- Yearly need: 300, one on each floor robot.
- Purpose: a raised seat round the direction switch on a flat plastic console, so that a thumb finds the switch without looking.
- Datum: the switch's axis where it meets the console's face.
- Switch: M12 barrel, threaded for 16 mm below its flange. The flange is 18 across and needs a flat seat. A 3 mm nut pulls it down from behind.
- Console: 2.8 thick at the nut, with a 12.3 hole.
- The console's flat face ends about 46 from the axis, toward the robot's side.
- Load: the nut's clamping force and thumb pressure.
- It is wiped with detergent and must match the white console.

For 300 small rings a year no tool pays, so this is printed in PA12 powder and painted white.

The ring is 42 mm across, which leaves about 25 mm of flat console outside it. It stands 3 mm high. With 2.8 mm of console and the 3 mm nut, the stack takes 8.8 mm of the switch's 16 mm thread.

The hole is 12.5 mm for the M12 barrel. The flank starts 0.8 mm high at the rim, so there is no feather edge to chip, and climbs over 6 mm to the top. A 6 mm radius softens the upper edge and still leaves a flat of nearly 28 mm under the 18 mm flange. The switch's own nut holds the ring, so it needs no screws.

CAD program (build123d, mm):

```python
"""Toggle boss."""

from build123d import *

BOSS_H, BOSS_FLANK = 3, 6  # height, width of the flank; a separate piece, as the console is routed face down


def outline(points, r=0):
    """A polygon with rounded corners."""
    with BuildSketch() as shape:
        with BuildLine():
            Polyline(*points, close=True)
        make_face()
        if r:
            fillet(shape.vertices(), r)
    return shape.sketch


def turned(profile, mode=Mode.ADD):
    """Revolves points (diameter, z) about z."""
    revolve(Plane.XZ * outline([(d / 2, z) for d, z in profile]), Axis.Z, mode=mode)


d = 42
hole = 12.5

with BuildPart() as boss:
    turned([(hole, 0), (d, 0), (d, 0.8), (d - 2 * BOSS_FLANK, BOSS_H), (hole, BOSS_H)])
    fillet(boss.edges().filter_by(GeomType.CIRCLE).group_by(Axis.Z)[-1].sort_by(SortBy.RADIUS)[-1], 6)

result = boss.part
```
